- Protects a motor's ground shaft end and its key from knocks and dirt until the installer fits a coupling.
- The shaft end is 32 mm across and 80 mm long, with a 1 mm chamfer at the tip. Its shoulder is the datum and lies level with the motor's flange face.
- A key 10 mm wide stands in the shaft, its top 19 mm from the axis. It runs from 12.5 to 75.5 mm in front of the shoulder.
- It goes on by hand, stays on during transport and storage, and comes off by hand without tools.
- Leave at least 20 mm free in front of the flange face, so that fingers can reach behind the cap.
- It must not scratch the shaft. Plant rooms reach 40 °C.
- 20,000 a year.

A cap that is pushed on and pulled off by hand needs a soft grip, so I mould it in LDPE. It stretches over the steel without marking it, and 20,000 a year pays for the mould.

Only the closed end grips. Just behind the tip's chamfer the bore is 0.47 mm smaller than the shaft, a stretch of 0.47 / 32 = 1.5%. The bore then widens towards the mouth, and the grip ends about 17 mm in. The rest slides on freely, and the same taper lets the moulding leave its core.

A grip of only 0.2 mm would not keep every cap on. LDPE grows by about 0.0002 per °C and steel by 0.000012, so from 20 to 40 °C the bore gains 32 × 0.000188 × 20 = 0.12 mm on the shaft, and only 0.08 mm of that grip would be left. An LDPE moulding of this size also varies by about ±0.2 mm, so some caps would sit loose and could shake off in transport. With 0.47 mm, the loosest cap at 40 °C still has 0.47 - 0.12 - 0.2 = 0.15 mm of grip.

A ridge along one side makes room for the key, with 0.2 mm above it and on each flank at the tip. The wall is 1.4 mm, and 1.6 to 1.7 mm round the grip.

The mouth flares to 58 mm across and ends 21 mm in front of the flange face. Its rim stands 11 mm out from the neck, so fingers can hook behind it and pull. The last 21 mm of shaft, with the end of the key, stays uncovered.

The part in OpenSCAD (millimetres):

```openscad
// Shaft cap.

$fn = 96;

END_R = 16;
END_L = 80;
KEY_W = 10;
KEY_H = 8;
KEY_DEPTH = 5;
CAP_T = 1.4;
CAP_GRIP = 0.25;
CAP_FLARE_X = -28;
CAP_X = -21;
CAP_FLARE_R = 29;
EPS = 0.01;

function xy(p) = [p[0], p[1]];
function unit(v) = v / norm(v);

// The arc of radius r that rounds the corner b between a and c.
function arc(a, b, c, r) =
    let (
        p = unit(a - b),
        q = unit(c - b),
        half = acos(p * q) / 2,
        centre = b + unit(p + q) * r / sin(half),
        start = b + p * r / tan(half) - centre,
        from = atan2(start[1], start[0]),
        sweep = sign(p[1] * q[0] - p[0] * q[1]) * (180 - 2 * half),
        steps = ceil($fn * abs(sweep) / 360)
    )
    [for (i = [0:steps]) centre + r * [cos(from + sweep * i / steps), sin(from + sweep * i / steps)]];

// A polygon through [u, v], or [u, v, radius] where the corner is rounded.
function outline(corners) =
    let (n = len(corners))
    [for (i = [0:n - 1])
        each len(corners[i]) == 3
            ? arc(xy(corners[(i + n - 1) % n]), xy(corners[i]), xy(corners[(i + 1) % n]), corners[i][2])
            : [corners[i]]];

// Revolves an outline of [x, radius] points about the x axis.
module revolve_x(corners) {
    rotate([0, 90, 0])
        rotate_extrude()
            polygon([for (p = outline(corners)) [p[1], p[0]]]);
}

// A rounded rectangle standing on y = 0, extruded with its sides leaning out.
module flared_block(width, height, r, length, taper) {
    hull()
        for (x = [-1, 1] * (width / 2 - r), y = [r, height - r])
            translate([x, y, 0])
                cylinder(h = length, r1 = r, r2 = r + length * tan(taper));
}

// The room in the cap, which grips the shaft's tip; with wall, the cap's outside.
module cap_form(wall = 0) {
    tip = -END_L - wall;
    grip = END_R + wall;
    neck = END_R + wall + 0.5;
    end = wall > 0 ? CAP_X : CAP_X + EPS;
    side = wall > 0
        ? [[tip, grip, 2], [CAP_FLARE_X - 1, neck, 2], [CAP_X - wall, CAP_FLARE_R], [CAP_X, CAP_FLARE_R]]
        : [[tip, grip - CAP_GRIP], [CAP_FLARE_X, neck, 3], [CAP_X, CAP_FLARE_R - 1], [end, CAP_FLARE_R - 1]];

    revolve_x(concat([[tip, 0]], side, [[end, 0]]));

    // the ridge over the key
    translate([tip, 0, 0])
        rotate([90, 0, 90])
            flared_block(KEY_W + 0.4 + 2 * wall, END_R + KEY_H - KEY_DEPTH + 0.2 + wall, 0.5 + wall,
                         CAP_X - tip, 0.7);
}

difference() {
    cap_form(CAP_T);
    cap_form();
}
```
